The base motor of a robot hangs upright in the pedestal and drives the base reducer by belt. We need the part that holds it and lets the belt be tensioned. 500 a year.

Origin on the base axis, x forward, z = 0 at the motor's flange face. The motor stands at x = -59.7, shaft up: 80 mm square, 70 mm pilot, four M5 screws on 90 mm at 45°. It weighs 2.7 kg, and the belt pulls it forward with up to 130 N above its preload. The belt needs 2 mm of adjustment each way.

The pedestal's bosses face down at z = 8, with M6 threads at (-36, ±54) and (10, ±64). Its rear wall is at x = -103 inside and has two 4.5 mm holes at y = ±24, z = 4. Ahead of the motor there is 80 mm free on each side. The plate goes in from below with the motor on it, straight up through an opening of 80 mm radius about the base axis, which runs on to the rear, 88 mm wide, as far as x = -103. The arm's cables, a bundle up to 29 mm thick, rise along the base axis.

The plate is 8 mm of 6061-T6, as the bosses and the flange face dictate. Its outline and slots are laser-cut, then the 70 mm pilot bore is milled and the threads are cut.

It is narrow round the motor, 82 mm, and widens to 150 mm in front to reach the four bosses. So it passes the opening with 2 mm to spare. The M6 slots are 4 mm longer than they are wide, which gives the belt its ±2 mm.

Holding 2.7 kg in place while pulling a belt tight is awkward from below. So I tap two M4 holes 10 mm deep into the plate's rear edge, opposite the holes in the wall. Screws from outside draw the plate back, and the M6 screws then lock it.

A notch 40 mm wide, open to the front, clears the cable bundle by at least 3.5 mm at both ends of the slide. Between 4 and 5 mm of metal remains in front of and behind the pilot, but under 1 mm between it and the ends of the two drilled holes.

CAD program (CadQuery, mm):

```python
"""J1 motor plate."""

import math
import cadquery as cq

LEAD_IN = 0.5  # chamfer at a pilot's bore
PITCH = {3: 0.5, 4: 0.7, 5: 0.8, 6: 1, 8: 1.25, 10: 1.5}
TAP_DRILL = {3: 2.5, 4: 3.3, 5: 4.2, 6: 5, 8: 6.8, 10: 8.5}
CLEAR = {3: 3.4, 4: 4.5, 5: 5.5, 6: 6.6, 8: 9, 10: 11, 12: 13.5}
DRILL_POINT = 140

SERVO_PILOT = 70
SERVO_PCD, SERVO_THREAD = 90, 5

# HTD belt from the motor's pulley to the reducer's
BELT_PITCH, MOTOR_TEETH, TEETH, BELT_LENGTH = 5, 28, 36, 280
runs = BELT_LENGTH - BELT_PITCH * (TEETH + MOTOR_TEETH) / 2
step = BELT_PITCH * (TEETH - MOTOR_TEETH) / math.pi / 2
BELT_CENTRES = round((runs + math.sqrt(runs ** 2 - 8 * step ** 2)) / 4, 1)
TENSION = 2  # a motor plate slides so far each way

J1_PLATE = 8
J1_PLATE_OUTLINE = [(-99, 41), (-66, 41), (-45, 64), (2, 75), (21, 75)]  # one half
J1_PLATE_NOTCH = 40
J1_PLATE_SPOTS = [(x, s * y) for x, y in ((-36, 54), (10, 64)) for s in (1, -1)]
J1_JACK_SPAN, J1_JACK_THREAD = 48, 10  # two screws in the rear wall draw the motor plate back and tension the belt


def point_length(d):
    return d / 2 / math.tan(math.radians(DRILL_POINT / 2))


# The plate with its tensioning slots, before the motor's holes
notch = cq.Workplane("XY").center(20, 0).slot2D(40 + J1_PLATE_NOTCH, J1_PLATE_NOTCH).extrude(J1_PLATE)
plate = (
    cq.Workplane("XY")
    .polyline([(x, -y) for x, y in J1_PLATE_OUTLINE] + J1_PLATE_OUTLINE[::-1])
    .close()
    .extrude(J1_PLATE)
    .cut(notch)
    .edges("|Z")
    .filter(lambda e: abs(e.Center().x) > 1)
    .fillet(5)
    .faces(">Z")
    .workplane(origin=(0, 0, J1_PLATE))
    .pushPoints(J1_PLATE_SPOTS)
    .slot2D(2 * TENSION + CLEAR[6], CLEAR[6])
    .cutThruAll()
)

# The pilot, and the threads for the motor
plate = (
    plate.faces(">Z")
    .workplane(origin=(-BELT_CENTRES, 0, J1_PLATE))
    .hole(SERVO_PILOT)
    .faces("<Z")
    .edges(cq.selectors.RadiusNthSelector(-1))
    .chamfer(LEAD_IN)
    .faces(">Z")
    .workplane(origin=(-BELT_CENTRES, 0, J1_PLATE))
    .polarArray(SERVO_PCD / 2, 45, 360, 4)
    .hole(SERVO_THREAD)
)

# Blind threads for the tension screws, in the rear edge
core = TAP_DRILL[4] / 2
deep = J1_JACK_THREAD + 2 * PITCH[4]
jack_tap = (
    cq.Workplane("XY", origin=(J1_PLATE_OUTLINE[0][0], J1_JACK_SPAN / 2, J1_PLATE / 2))
    .polyline([
        (0, 0), (0, 2), (J1_JACK_THREAD, 2), (J1_JACK_THREAD, core),
        (deep, core), (deep + point_length(2 * core), 0),
    ])
    .close()
    .revolve(360, (0, 0), (1, 0))
)

result = plate.cut(jack_tap).cut(jack_tap.mirror("XZ"))
```
